- Carries the torque from a winch's hand crank to its pinion.
- Positions run from the outer face of the crank-side wall, positive toward the crank.
- Near bush: bore 14 mm, from +4.5 to −5.5.
- Pinion: hexagon bore 12.15 mm across flats, from −6 to −12.35. A loose sleeve of 12.3 mm bore fills the space from there to the far bush.
- Far bush: bore 12 mm, from −78 to −86. It alone locates the shaft endwise, with 0.25 mm of play each way.
- Crank: two stacked plates from +17.3 to +24, with holes 14.05 mm round and 9.15 mm across two flats. An M12 locknut 14.4 mm high clamps them.
- Torque 29 N m; hand force 158 N, centred at +98. The pinion is pushed sideways with up to 5 kN while the winch holds its load.
- Salt spray. 60,000 a year.

Torque and bending meet where the crank sits. A 9 mm circle fits inside the flats there. Taken as a round bar of that size, it sees 201 MPa from 29 N m of torque and 178 MPa from 158 N at 81 mm, about 390 MPa combined; the 5 kN at the pinion gives less. That calls for 42CrMo4. It is turned from bar, milled and zinc plated.

The journals are 13.9 and 11.9 mm, 0.1 mm under their bushes. The 12 mm hexagon is milled into the larger journal, and the steps left at its end stop the pinion. Two flats 9 mm apart start at +17.3, where their shoulders carry the crank.

The full journal ends 0.3 mm short of the nut's face, so the nut clamps the crank and not the shaft. A 9.6 mm relief lets the thread run out. At the far end, a 10 mm groove takes a standard retaining ring against the bush.

The model, in OpenSCAD:

```openscad
/*
Drive shaft.

z runs along the axis toward the crank, from the middle of the winch's frame: z is the brief's position plus 42 mm.
Values whose names end in _Y run the other way, so that z = -y.
*/

$fn = 96;
eps = 0.01;

SHEET = 3.04;
WIDTH = 84;
OUTSIDE = WIDTH / 2;
INSIDE = OUTSIDE - SHEET;
GEAR_T = 6.35;
GEAR_Y = -36;
FLANGE_Y = GEAR_Y + GEAR_T;
BUSH_BORE = 14;
BUSH_D = 20;
FAR_BORE = 12;
FAR_L = 8;
FAR_FLANGE_T = 3;
JOURNAL_D = BUSH_BORE - 0.1;
SHAFT_D = FAR_BORE - 0.1;
FAR_END_Y = 49.5;
PINION_HEX = 12;
CRANK_FLATS = 9;
SHAFT_CHAMFER = 1;
LEAD_IN = 0.6;
CRANK_THREAD = 12;
RELIEF_D = 9.6;
RELIEF_L = 2.7;
// DIN 6799 size 10
CLIP_GROOVE = 10;
CLIP_T = 1.2;
GROOVE_W = 1.25;
END_PLAY = 0.25;  // either side of the far bush, which alone locates the shaft; the near bush stands 0.5 off the pinion
CLIP_Y = INSIDE - FAR_FLANGE_T + FAR_L + END_PLAY;
SEAT_Y = -59.3;
SEAT_T = 1.9;
ARM_T = 4.76;
ARM_Y = SEAT_Y - SEAT_T;
NUT_Y = ARM_Y - ARM_T;
// the full journal runs through seat and arm
THREAD_FROM = -NUT_Y - 0.3;
THREAD_TO = -NUT_Y + 14.5;

SHAFT_STEP = -FLANGE_Y;
SHAFT_GROOVE = -CLIP_Y - (CLIP_T + GROOVE_W) / 2;

module shaft() {
    rotate_extrude()
        polygon([
            [0, -FAR_END_Y],
            [SHAFT_D / 2 - SHAFT_CHAMFER, -FAR_END_Y],
            [SHAFT_D / 2, -FAR_END_Y + SHAFT_CHAMFER],
            // clip groove
            [SHAFT_D / 2, SHAFT_GROOVE],
            [CLIP_GROOVE / 2, SHAFT_GROOVE],
            [CLIP_GROOVE / 2, SHAFT_GROOVE + GROOVE_W],
            [SHAFT_D / 2, SHAFT_GROOVE + GROOVE_W],
            // journal
            [SHAFT_D / 2, SHAFT_STEP],
            [JOURNAL_D / 2 - LEAD_IN, SHAFT_STEP],
            [JOURNAL_D / 2, SHAFT_STEP + LEAD_IN],
            [JOURNAL_D / 2, THREAD_FROM],
            // thread relief and thread
            [RELIEF_D / 2, THREAD_FROM],
            [RELIEF_D / 2, THREAD_FROM + RELIEF_L],
            [CRANK_THREAD / 2, THREAD_FROM + RELIEF_L],
            [CRANK_THREAD / 2, THREAD_TO - SHAFT_CHAMFER],
            [CRANK_THREAD / 2 - SHAFT_CHAMFER, THREAD_TO],
            [0, THREAD_TO]
        ]);
}

// everything outside the hexagon that carries the pinion
module pinion_hex() {
    translate([0, 0, SHAFT_STEP - eps])
        linear_extrude(-GEAR_Y - SHAFT_STEP + eps)
            difference() {
                circle(d = BUSH_D);
                circle(d = PINION_HEX / cos(30), $fn = 6);
            }
}

module crank_flats() {
    for (side = [-1, 1])
        translate([-BUSH_D / 2, side * (CRANK_FLATS / 2 + 2) - 2, -SEAT_Y])
            cube([BUSH_D, 4, THREAD_TO + SEAT_Y + eps]);
}

difference() {
    shaft();
    pinion_hex();
    crank_flats();
}
```
